Each planet of a gearbox turns on a fixed pin, in oil, at 508 rpm. The pin carries 2,400 N at peak, spread over a needle cage with a 15 mm bore and 23.8 mm of length. It is held in a one-piece carrier. From the carrier's rear face, the rear cheek runs from 0 to 7.3 mm with a 15.97 mm hole, and the front cheek from 33.7 to 43 mm with a 9.97 mm hole. The output bearing, fitted after the pins, sits 1 mm in front of the front cheek and covers that hole.

Gear, cage and two washers of 15.1 mm bore already stand in the gap when the pin goes in from the rear. It must not work loose, and must come out again for repair. Three per gearbox make 1,200 a year.

The needles roll on the pin itself, so it is a raceway first: 100Cr6, turned, hardened through and ground.

Three diameters let it pass what is already in place. The 15 mm raceway goes freely through the rear hole. Only the 16 mm head and the 10 mm nose grip, each 0.03 mm tight, so the raceway is not scraped on the way in. The step from 15 to 10 mm stops against the front cheek and fixes the depth. The front hole goes right through, so once the output bearing is pulled off, a drift on the nose drives the pin out.

The nose is the weakest section. Each cheek takes about 1,200 N, and the front one bears some 4.4 mm beyond the step: 1,200 × 4.4 / 98 mm³ = 54 MPa, which is low for this steel. The head ends flush with the carrier's rear face, and the nose 0.5 mm inside the front one.

The model, in FreeCAD:

```python
"""Planet pin."""

import FreeCAD as App
import Part
from FreeCAD import Vector

X_GEARS = 62
LEAD_IN = 0.5


def stepped(start, runs, bore=False, edge=LEAD_IN):
    """The (r, z) line of a stepped shaft or bore from z = start. A run is (diameter, z of its end); edges that stand out are chamfered."""
    into = 1 if bore else -1
    points = []
    for k, (d, end) in enumerate(runs):
        r, begin = d / 2, runs[k - 1][1] if k else start
        cuts = [min(edge, 0.5 * into * (runs[n][0] - d) / 2) if 0 <= n < len(runs) else edge for n in (k - 1, k + 1)]
        points += [(r + into * cuts[0], begin), (r, begin + cuts[0])] if cuts[0] > 0.2 else [(r, begin)]
        points += [(r, end - cuts[1]), (r + into * cuts[1], end)] if cuts[1] > 0.2 else [(r, end)]
    return points


GEAR_W = 25
NEEDLES = (15, 19, 23.8)
X_TAPER = 98
X_CARRIER = 54
WINDOW = (62.5, 26.4, 6)
WINDOW_Z = X_GEARS + GEAR_W / 2 - X_CARRIER
CAGE_L = X_TAPER - 1 - X_CARRIER
PIN_HEAD_D, PIN_NOSE_D = 16, 10
PIN_OUT = stepped(0, [(PIN_HEAD_D, WINDOW_Z - WINDOW[1] / 2 - 0.3), (NEEDLES[0], WINDOW_Z + WINDOW[1] / 2), (PIN_NOSE_D, CAGE_L - 0.5)], edge=0.8)


def half_section(outside, inside=None):
    """The face that is revolved about z: an outer line, and a bore's line or the axis."""
    inside = inside or [(0, outside[0][1]), (0, outside[-1][1])]
    points = [Vector(r, 0, z) for r, z in [*outside, *inside[::-1]]]
    return Part.Face(Part.makePolygon(points + points[:1]))


piece = half_section(PIN_OUT).revolve(Vector(0, 0, 0), Vector(0, 0, 1), 360)

result = piece
Part.show(result)
```
